- Joins a plate clamp to the crane hook; 3,000 a year.
- The hook needs a clear round opening of 45 mm.
- Inner end: turns on a 13.85 mm pin, between two links 19 mm apart.
- Datum: the pin at its outermost place, x toward the hook. The pin can move 40 mm inward.
- The clamp's two walls, 30 mm apart, end at x = 26. The hook's opening must stay outside them at all times.
- Two fixed 18 mm bars cross between the walls at (7, 32) and (1, −33), and limit the swing.
- Straight pull: 9.8 kN, 19.6 kN at proof, with no permanent set.
- Side pull: 4.9 kN at the hook, with the shank lying on one bar.
- Outdoors, with knocks.

A ring on a shank, with round edges for the hook, suits a drop forging: the grain follows the ring, and 3,000 a year pay for the dies. They part in the middle plane, with 5° of draft.

The bore is 51 mm and the ring 80 mm outside, 15 mm thick. Treated as a thin ring, it bends under the hook with 0.318 × 9,810 × 32.75 = 102 N·m. On a section modulus of about 350 mm³ that is 292 MPa, or 584 at proof. So it is 42CrMo4, hardened to at least 32 HRC, with about 850 MPa of yield.

The ring's centre lies 116 mm from the pin. With the pin 40 mm in and the eye straight, the ring still clears the walls by nearly 10 mm. The shank narrows to a 30 mm waist, which gives it room to swing before it meets a bar. Side pull bends the waist with about 180 MPa.

Low cones thicken the hub to 18 mm and centre the eye between the links. The 14 mm bore is drilled and reamed.

The model, in FreeCAD:

```python
"""Lifting eye. The pin's axis is Z, through the origin; the ring lies toward -X, so X here runs away from the hook, against the brief's x."""

import FreeCAD as App
import Part
from FreeCAD import Vector
from math import acos, atan2, cos, degrees, dist, radians, sin, tan

DRAFT = 5
SLIDE_BORE = 14
EYE_L, EYE_BORE, EYE_D, EYE_T, EYE_BOSS_R = 116, 51, 80, 15, 16
HUB_D, HUB_T = 22, 18  # centres the eye between the links
RING_EDGE_R, SHANK_EDGE_R = 6, 2.5
FLANK = [(-39, 80, -65), (-87, 26, 6), (-93, 27.5, 6)]  # waist and shoulder


def turned(point, angle, origin=(0, 0)):
    c, s = cos(radians(angle)), sin(radians(angle))
    return origin[0] + c * point[0] - s * point[1], origin[1] + s * point[0] + c * point[1]


def bearing(start, end):
    return degrees(atan2(end[1] - start[1], end[0] - start[0]))


def arc_points(arcs):
    """Where each arc of an outline starts, passes its middle and ends, between the tangents to its neighbours."""
    normals = [bearing(a, b) - degrees(acos((a[2] - b[2]) / dist(a[:2], b[:2]))) for a, b in zip(arcs, arcs[1:] + arcs[:1])]
    points = []
    for i, (x, y, r) in enumerate(arcs):
        start = normals[i - 1]
        sweep = (normals[i] - start) % (360 if r > 0 else -360)  # hollow arcs run clockwise
        points.append([turned((r, 0), start + part * sweep, (x, y)) for part in (0, 0.5, 1)])
    return points


def outline(arcs, z):
    points = [[Vector(x, y, z) for x, y in arc] for arc in arc_points(arcs)]
    edges = []
    last = points[-1][2]
    for start, middle, end in points:
        edges.append(Part.LineSegment(last, start).toShape())
        edges.append(Part.Arc(start, middle, end).toShape())
        last = end
    return Part.Wire(edges)


def fillet_top(shape, radius):
    return shape.makeFillet(radius, [edge for edge in shape.Edges if edge.BoundBox.ZMin > EYE_T / 4])


def forged_eye():
    """The eye before it is drilled; the dies part on XY."""
    lean, middle = EYE_T / 2 * tan(radians(DRAFT)), (EYE_BORE + EYE_D) / 4
    centre = Vector(-EYE_L, 0, 0)

    arcs = [(0, 0, EYE_BOSS_R), *FLANK, *[(x, -y, r) for x, y, r in FLANK[::-1]]]
    foot = outline(arcs, 0)
    top = outline([(x, y, r - lean) for x, y, r in arcs], EYE_T / 2)
    shank = fillet_top(Part.makeLoft([foot, top], True, True), SHANK_EDGE_R)
    shank = shank.cut(Part.makeCylinder(middle, EYE_T, centre))

    ring = Part.makeCone(EYE_D / 2, EYE_D / 2 - lean, EYE_T / 2, centre)
    ring = ring.cut(Part.makeCone(EYE_BORE / 2, EYE_BORE / 2 + lean, EYE_T / 2, centre))
    ring = fillet_top(ring, RING_EDGE_R)

    hub = Part.makeCone(
        (HUB_D + HUB_T - EYE_T) / 2, HUB_D / 2, (HUB_T - EYE_T) / 2, Vector(0, 0, EYE_T / 2)
    )
    half = shank.fuse(ring).removeSplitter().fuse(hub).removeSplitter()
    return half.fuse(half.mirror(Vector(0, 0, 0), Vector(0, 0, 1))).removeSplitter()


eye = forged_eye().cut(Part.makeCylinder(SLIDE_BORE / 2, HUB_T, Vector(0, 0, -HUB_T / 2)))

result = eye
Part.show(result)
```
